Behind the front panel of a pool robot, this part backs the lid's push button and houses the plunger that pops the lid up. Coordinates in mm: x from the centre, y rearward, z up from the pool floor.

- Panel: two bosses for 2.9 screws at x ±46, z 172, ending at y -165.5.
- Button: its back is at y -170.5 and must stop after 5 of travel, under a 10 N push. Two 4 mm rods on it, at x ±19.5, z 172, need guiding.
- Button spring: 9 outside, 0.7 wire, centred on x 0, z 172, fixed end at y -165.5.
- Plunger: upright at x 62, y -164.25; head 12.2, stem 5.6. Its spring, of the same size, stands on z 175.5. A washer at z 165 on the stem must stop it after it has risen 8.
- Each spring pushes with at most 8 N.
- The filter basket begins at y -155.5.
- 20,000 needed yearly, in chlorinated water.

Two small mechanisms need fixed places relative to each other, so I join them in one ABS injection moulding.

A 2.5 plate lies on the panel's bosses with its front at y -165.5, exactly where the button must stop. Two 4.2 holes guide the button's rods and keep it from cocking when it is pressed at one end. A hollow peg, 7 across and 4 high, centres the spring, whose inside is 7.6.

At one end the plate grows into an upright barrel, 16.4 outside. Its bore starts at 12.5 and widens upward for draft, so the 12.2 plunger runs free. The barrel's floor runs from z 175.5 down to z 173. The spring stands on top of it, and the washer meets it from below after 8 of travel. The stem passes through a 5.9 hole.

The mould parts in the middle of the plate, and one slide forms the barrel's bore.

The part in CadQuery (millimetres):

```python
"""Button holder."""

import cadquery as cq

WALL = 2.5
DRAFT = 0.6
CLEAR = {2.9: 3.3, 4.2: 4.6}
BUTTON_Z = 172
BUTTON_TRAVEL = 5
SLIDE_Y = -173
HOLDER_Y = SLIDE_Y + WALL + BUTTON_TRAVEL
HOLDER_SCREWS = [(s * 46, BUTTON_Z) for s in (-1, 1)]
ROD_D, RODS = 4, [(s * 19.5, BUTTON_Z) for s in (-1, 1)]  # run in the holder, so that the button can't cock
LIFTER_AT = (62, HOLDER_Y + WALL / 2)
LIFTER_TOP = 197
SPRING_D = 9
SPRING_FITTED = 19
LIFTER_FLOOR = LIFTER_TOP - WALL - SPRING_FITTED

FRONT = cq.Workplane("XZ", origin=(0, HOLDER_Y, 0))  # sketches in x and z, extruded along -y

plate = (
    FRONT.polyline([
        (LIFTER_AT[0], LIFTER_FLOOR - WALL),
        (53, LIFTER_FLOOR - WALL),
        (51, BUTTON_Z - 8),
        (-52, BUTTON_Z - 8),
        (-52, BUTTON_Z + 16),
        (LIFTER_AT[0], BUTTON_Z + 16),
    ])
    .close()
    .extrude(-WALL)
    .edges("|Y")
    .edges("<Z or <X")
    .fillet(3)
)

# round lifter housing, its ends drafted both ways from the middle of the plate
low, high = LIFTER_FLOOR - WALL, LIFTER_TOP - 2.5
ends = (
    cq.Workplane("XZ", origin=(*LIFTER_AT, (low + high) / 2))
    .rect(20, high - low)
    .extrude(9, both=True, taper=DRAFT)
)
housing = (
    cq.Workplane("XY", origin=(*LIFTER_AT, LIFTER_FLOOR - 5))
    .circle(16.4 / 2)
    .extrude(LIFTER_TOP - LIFTER_FLOOR + 5)
    .intersect(ends)
)

spring_root = FRONT.center(0, BUTTON_Z)
spring_peg = (
    spring_root.circle((SPRING_D - 2) / 2).extrude(4, taper=2)
    .cut(spring_root.circle((SPRING_D - 5.4) / 2).extrude(4, taper=-2))
)

lifter_floor = cq.Workplane("XY", origin=(*LIFTER_AT, LIFTER_FLOOR))
lifter_bore = lifter_floor.circle(12.5 / 2).extrude(LIFTER_TOP - LIFTER_FLOOR, taper=-DRAFT)
stem_bore = lifter_floor.circle(5.9 / 2).extrude(-4)

result = (
    plate.union(housing)
    .union(spring_peg)
    .cut(lifter_bore)
    .cut(stem_bore)
    .cut(FRONT.pushPoints(HOLDER_SCREWS).circle(CLEAR[2.9] / 2).extrude(-WALL))
    .cut(FRONT.pushPoints(RODS).circle((ROD_D + 0.2) / 2).extrude(-WALL))
)
```
